A benchtop laboratory instrument has an open steel frame whose left and right sides must be closed below an upper housing. 240 panels are needed a year, two per instrument.

Datum: lower front corner of the side; y runs back, z up.
- The frame's outer faces lie in one plane: upright lips 15 mm deep at y 0–15 and 285–300, and a base rim up to z 20.
- M3 threads in the frame: y 9.5 and 290.5 at z 50 and 320; y 150 at z 12.
- The upper housing begins at z 349.5. Its outside stands 1.2 mm outside the frame plane, and the two surfaces should line up.
- On the left, a shelf lies inside with its underside at z 348.8.
- Load: hands pressing on the side when the instrument is moved. Indoor air.
- The panel must come off for service.
- There is 230 V wiring inside. The frame is earthed, and the panel must be bonded to it through its screws.

The thread pattern is symmetrical about y 150, so one panel turned end for end fits both sides and the shop makes a single part.

It is laser-cut from 1.2 mm DC01 steel, which brings its face level with the housing, then folded and powder-coated. The seats under the five screw heads are masked from the powder, so that the screws earth the panel. At 300 × 348.5 mm it leaves a 1 mm seam under the housing.

The top edge has no screws between front and rear, so a 12 mm lip is folded inward there to stiffen it. The lip runs only from y 20 to 280, which keeps it 5 mm clear of the frame's upright lips, and it passes 0.3 mm under the shelf. A 2 mm notch at each end frees the bend from the flat corners.

Five 3.4 mm holes take the M3 screws.

The part in CadQuery (millimetres):

```python
"""Side panel, as it stands on the left. z counts from the bench, so the lower edge, z 0 in the brief, is at z 20 here; x runs inward from the outer face."""

import cadquery as cq

CLEARANCE = {1.6: 1.8, 2: 2.4, 2.5: 2.9, 3: 3.4, 4: 4.5, 5: 5.5, 6: 6.6}

SHEET = 1.2
BEND = 2 * SHEET
DEPTH = 300
FOOT_H = 20
LOWER_TOP = 368.5
SIDE_Y = (9.5, DEPTH - 9.5)
RIM_SCREW_Z = 32
SIDE_Z = (70, 340)

SIDE_FRONT = [(SIDE_Y[0], z) for z in SIDE_Z]
SIDE_REAR = [(SIDE_Y[1], z) for z in SIDE_Z]
SIDE_FOOT = [(DEPTH / 2, RIM_SCREW_Z)]


def make_side_panel():
    panel = (
        cq.Workplane("YZ")
        .moveTo(0, FOOT_H)
        .rect(DEPTH, LOWER_TOP - FOOT_H, centered=False)
        .extrude(SHEET)
        .moveTo(18, LOWER_TOP - BEND - 1)
        .rect(DEPTH - 36, BEND + 1, centered=False)
        .extrude(SHEET, combine="cut")
        .pushPoints(SIDE_FRONT + SIDE_REAR + SIDE_FOOT)
        .circle(CLEARANCE[3] / 2)
        .extrude(SHEET, combine="cut")
    )
    flange = (
        cq.Workplane("XZ", origin=(0, DEPTH - 20, 0))
        .moveTo(0, LOWER_TOP - BEND - 1)
        .lineTo(0, LOWER_TOP - BEND)
        .tangentArcPoint((BEND, BEND))
        .lineTo(12, LOWER_TOP)
        .lineTo(12, LOWER_TOP - SHEET)
        .lineTo(BEND, LOWER_TOP - SHEET)
        .tangentArcPoint((-SHEET, -SHEET))
        .lineTo(SHEET, LOWER_TOP - BEND - 1)
        .close()
        .extrude(DEPTH - 40)
    )
    return panel.union(flange)


result = make_side_panel()
```
